In a small walking robot this part links the hip servo's horn to the ankle servo, and carries body weight and ankle torque past the shin bracket. Datum: the hip axis, with heights measured down from the horn's lower face.

- Horn: disc 20 mm across. Leave 1 mm under it for the joint. The screw at its centre has a head 3.2 mm across; it is turned from below with a 1.5 mm hexagon key, and comes out that way.
- Ankle servo: its base is a vertical face 4.3 mm behind the axis, 11.5 mm wide, from 11.8 to 34.8 mm down. Leave 1 mm here too.
- Shin bracket: its wall is 10.5 mm ahead of the axis. Its floor, 9.8 to 10.8 mm down, has a slot 11.4 mm wide that starts 5.1 mm behind the axis and opens to the back.
- Loads: 2.2 N downward; 0.127 N m about the front-to-back axis if the ankle jams.
- 2,000 a year, indoors.

Weight should press on this part, and torque should reach the servo's base as shear. A single bend does both: a head under the horn and a tail down the base. It is laser-cut from 1 mm aluminium 5052-H32.

The head is round in front, 10 mm in radius, to back the disc there and still clear the bracket's wall by 0.5 mm. A 4 mm hole admits the key and lets the screw out. At 3.3 mm behind the axis the head narrows to 11 mm, so only the narrow tail is bent, and it passes the slot with 0.2 mm a side. The tail is 33 mm long and covers nearly all of the servo's base, which gives foam tape a long shear face.

The short neck before the bend is the weakest place. A jammed ankle twists it: 3 × 127 / (11 × 1²) = 35 MPa, about a third of what this alloy bears in shear before it yields.

The part in CadQuery (millimetres):

```python
"""Shin stay. The hip horn stands on its head, and its tail lies on the ankle servo's base: it takes the weight, and the ankle's torque in shear.
The origin is on the hip axis at the head's upper face, 1 mm below the horn's lower face; x runs to the back and z down."""

import cadquery as cq

STRIP_W = 20
STRIP_T = 1
BEND_R = 1
CHANNEL_AXIS = 11.5  # from the outside of the shin bracket's wall to the hip axis
STAY_W = 11  # the shin stay, behind the ankle servo
STAY_DROP = 33
STAY_SHOULDER = 3.3  # from the hip axis to where its head narrows
STAY_HOLE = 4  # passes the hip screw and its key
NOTCH_R = 0.5
TAPE_T = 1
SERVO_H = 21
EAR_DROP = 5  # from the top to the ears' underside
EAR_GAP = 0.2
ANKLE_Y = -CHANNEL_AXIS - EAR_GAP - EAR_DROP
STAY_Y = ANKLE_Y + SERVO_H + TAPE_T  # its front face

strip = (
    cq.Workplane("XZ")
    .moveTo(0, 0)
    .lineTo(STAY_Y - BEND_R, 0)
    .tangentArcPoint((STAY_Y + STRIP_T, STRIP_T + BEND_R), relative=False)
    .lineTo(STAY_Y + STRIP_T, STAY_DROP)
    .lineTo(STAY_Y, STAY_DROP)
    .lineTo(STAY_Y, STRIP_T + BEND_R)
    .tangentArcPoint((STAY_Y - BEND_R, STRIP_T), relative=False)
    .lineTo(0, STRIP_T)
    .close()
    .extrude(STAY_W / 2, both=True)
)

# a round head under the hip horn
head = (
    cq.Workplane("XY")
    .moveTo(0, -STRIP_W / 2)
    .lineTo(STAY_SHOULDER, -STRIP_W / 2)
    .lineTo(STAY_SHOULDER, STRIP_W / 2)
    .lineTo(0, STRIP_W / 2)
    .threePointArc((-STRIP_W / 2, 0), (0, -STRIP_W / 2))
    .close()
    .extrude(STRIP_T)
)

stay = (
    head.union(strip)
    .edges("|Z")
    .filter(lambda e: abs(e.Center().x - STAY_SHOULDER) < 0.01)
    .fillet(NOTCH_R)
    .faces("<Z")
    .workplane(origin=(0, 0, 0))
    .hole(STAY_HOLE)
)

result = stay
```
